Where our conveyor belt turns down over its end pulley, small mouldings drop into a crate. We need a piece that closes the gap in front of the belt, so that neither parts nor fingers are drawn in, and that sends parts outward.

From the pulley's axis: the belt's outer face is at radius 47 mm. Side plates stand 336 mm apart, each with two 4.5 mm holes 53 mm in front of the axis, 16 and 33 mm below it. Toothed washers 0.5 mm thick go between your piece and each plate. A thin guard sheet stands 58 mm in front, with 4.5 mm holes 25 mm below the axis, at the middle and 110 mm either side. It needs something to hold it.

The thinnest moulding is 3 mm. One wedged against the belt can push with 300 N. 100 a year.

Between belt and guard sheet there are 11 mm. A 10 × 40 mm bar of 6061 fills them and leaves a 1 mm gap to the belt, too small for a 3 mm part. Its top edge is level with the pulley's axis, where the belt comes closest.

The top is bevelled at 50° away from the belt, with only a 0.4 mm land, so parts slide off into the crate. I buy the bar with its bevel and saw it to 335 mm, which allows for the two washers.

Each end has two M4 threads, 12 mm deep, so the bar cannot rotate. Three M4 holes through its face hold the guard sheet.

A wedged part at the middle gives 300 × 335 / 4 = 25,000 N mm. Over about 470 mm³, with the bevel and the middle hole taken off, that is 53 MPa, well within the alloy's strength.

CAD program (FreeCAD, mm):

```python
"""Run-off bar. It closes the nip at the belt's nose, sheds the parts outward and holds the guard's end wall.

x runs along the bar from its middle, y outward from its belt-side face, which stands 48 mm in front of the pulley's axis,
and z up from its top edge, which is level with that axis.
"""

from math import radians, tan

import FreeCAD as App
import Part
from FreeCAD import Vector

INNER = 138  # half the clear width between beams and walls
BEAM_W = 30
OUTER = INNER + BEAM_W
TOOTHED_T = {4: 0.5, 5: 0.6, 6: 0.7}  # DIN 6798 lock washers
SHED_SLOPE = 50
SHED_RISE = tan(radians(SHED_SLOPE))
RUN_OFF_T = 10
RUN_OFF_H = 40
RUN_OFF_LAND = 0.4
RUN_OFF_ENDS, RUN_OFF_THREAD, RUN_OFF_SCREWS = (-16, -33), 12, [(x, -25) for x in (-110, 0, 110)]  # heights are from the bar's top edge
X, Y = Vector(1, 0, 0), Vector(0, 1, 0)
SIDES = (-1, 1)


def holes(shape, points, into, d, depth):
    return shape.cut([Part.makeCylinder(d / 2, depth, Vector(*p), into) for p in points])


GUARD_X = OUTER - TOOTHED_T[4]
RUN_OFF_SECTION = [(0, 0), (0, -RUN_OFF_H), (RUN_OFF_T, -RUN_OFF_H), (RUN_OFF_T, (RUN_OFF_LAND - RUN_OFF_T) * SHED_RISE), (RUN_OFF_LAND, 0)]

section = [Vector(-GUARD_X, y, z) for y, z in RUN_OFF_SECTION]
bar = Part.Face(Part.makePolygon(section + section[:1])).extrude(X * (2 * GUARD_X))
for s in SIDES:
    ends = [(s * GUARD_X, RUN_OFF_T / 2, z) for z in RUN_OFF_ENDS]
    bar = holes(bar, ends, X * -s, 4, RUN_OFF_THREAD)
    bar = holes(bar, ends, X * -s, 3.3, RUN_OFF_THREAD + 2)
bar = holes(bar, [(x, 0, z) for x, z in RUN_OFF_SCREWS], Y, 4, RUN_OFF_T)

result = bar
Part.show(result)
```
